When the electronics of a vacuum gauge are pushed onto its cell, the cell's return current of 0.3 mA needs a path to the lower circuit board. The head may go on at any angle and comes off for every bake-out, so the contact has to make itself.

What it connects, with depths below the board's underside and radii from the common axis:

- the board, with an M2 screw and nut at radius 21.5 mm;
- a stainless cover, 28.7 mm across. Its plain side starts 11.2 mm down, below a 0.3 mm chamfer, and goes on to 18.6 mm.

Once in place it must stand clear of screw heads that reach radius 14.2 mm from 5.7 mm down. A shield's floor lies 15 mm down, outside radius 17.5 mm. Inside that radius a plastic hub closely surrounds the cover, from 15.4 mm down. Contact force: 1 to 3 N. About 3,000 are needed a year.

Only the cover's round side looks the same at every angle, so the spring wipes that side. It is phosphor bronze strip, 0.2 mm thick and 10 mm wide, laser-cut and bent.

A flat foot with a 2.2 mm hole lies under the board. The leg leans inward by 18° and passes outside the screw heads. Its rounded knee touches the cover about 11.7 mm down, just below the chamfer. From there a toe turns out at 45° and ends 14.5 mm down, so a screw head or the cover's edge pushes the leg aside as the head goes on.

The shape is drawn close to its working position, with the knee about 0.2 mm inside the cover's side. The leg is formed 6° further in, which makes some 1.5 mm of deflection. Its stiffness is 3 × 110,000 × 0.0067 / 12.3³ ≈ 1.2 N/mm, so it should press with about 1.8 N.

The part in CadQuery (millimetres):

```python
"""Earth spring."""

from math import radians, tan
import cadquery as cq

M2_CLEAR = 2.2
TUBE_D = 29
PRESSURE_D = TUBE_D - 0.3
LEAF_W, LEAF_T, LEAF_R, LEAF_HEEL, EARTH_R = 10, 0.2, 1, 24, 21.5  # earth spring
LEAF_DROP, LEAF_LEAN, LEAF_TOE = 12, 18, 2.5  # it wipes the side of the cover, PRESSURE_D across, so the head goes on at any turn
LEAF_PRESS = 0.4
LEAF_X = PRESSURE_D / 2 - LEAF_PRESS
LEAF_LINE = [(LEAF_HEEL, 0), (LEAF_X + LEAF_DROP * tan(radians(LEAF_LEAN)), 0), (LEAF_X, -LEAF_DROP), (LEAF_X + LEAF_TOE, -LEAF_DROP - LEAF_TOE)]


def bent_strip(line, radius, thickness, width):
    """A strip whose outer face follows the line in x and z."""
    outer = radius + thickness
    points = [cq.Vector(x, z, 0) for x, z in line]
    normals = [cq.Vector(0, 0, 1).cross((b - a).normalized()) for a, b in zip(points, points[1:])]
    # each bend: its centre and the normals of the legs before and after it
    bends = [
        (p + (m + n) * (outer / (1 + m.dot(n))), m, n)
        for p, m, n in zip(points[1:-1], normals, normals[1:])
    ]
    toe = points[-1] + normals[-1] * thickness
    heel = points[0] + normals[0] * thickness

    profile = cq.Workplane("XZ").moveTo(points[0].x, points[0].y)
    for c, m, n in bends:
        start = c - m * outer
        profile = profile.lineTo(start.x, start.y).threePointArc(
            c - (m + n).normalized() * outer, c - n * outer
        )
    profile = profile.lineTo(points[-1].x, points[-1].y).lineTo(toe.x, toe.y)
    for c, m, n in reversed(bends):
        start = c - n * radius
        profile = profile.lineTo(start.x, start.y).threePointArc(
            c - (m + n).normalized() * radius, c - m * radius
        )
    return profile.lineTo(heel.x, heel.y).close().extrude(width / 2, both=True)


spring = (
    bent_strip(LEAF_LINE, LEAF_R, LEAF_T, LEAF_W)
    .copyWorkplane(cq.Workplane("XY"))
    .pushPoints([(EARTH_R, 0)])
    .hole(M2_CLEAR, LEAF_T)
)

result = spring
```
